Carton blanks stored upright in an open rack would slip out between its rear posts. Close that side. Three posts of 30 mm square tube stand 270 mm apart between centres; their rear faces are in one plane and free. The posts start on a bearer, taken as zero height, and end at 480 mm under a 30 mm rail that lies in the same plane. The blanks press on the closed side with about 100 N, spread over it. The rack is wiped down, and 240 are built a year.

Only a light, even push has to be held, so a flat sheet on the rear faces of the posts is enough. In 304 at 1.2 mm, 100 N spread over the sheet bows it about 0.6 mm across the 240 mm between two posts. It weighs about 2.5 kg.

The sheet is 540 mm wide, from the centre of one outer post to the centre of the other. Its edges therefore lie 15 mm in on each post, where stitch welds have solid tube behind them. The blanks push the sheet away from the posts, so the third post supports the middle only when it is welded on too: stitch it from inside the rack, along both sides of that post. Without these welds the sheet would span 540 mm, and the 0.6 mm would not hold.

It covers from 10 mm above the bearer to 495 mm, the middle of the rail, so blanks find no open edge at the top. Laser cutting gives the plain rectangle directly. The posts hold it flat, so it needs no bent edges.

CAD program (build123d, mm):

```python
"""Rack back."""

from build123d import *

SKIN = 1.2  # covers and panels
BRACE = 40
RACK_ARM_Z = 870
RACK_Z = RACK_ARM_Z + 1.5 * BRACE
RACK_TUBE, RACK_TOP, RACK_POST_X = 30, 1440, (-1890, -1620, -1350)


def block(x0, x1, y0, y1, z0, z1, mode=Mode.ADD):
    with Locations(((x0 + x1) / 2, (y0 + y1) / 2, (z0 + z1) / 2)):
        Box(abs(x1 - x0), abs(y1 - y0), abs(z1 - z0), mode=mode)


with BuildPart() as back:
    block(0, RACK_POST_X[2] - RACK_POST_X[0], 0, SKIN, 10, RACK_TOP - RACK_TUBE / 2 - RACK_Z)

result = back.part
```
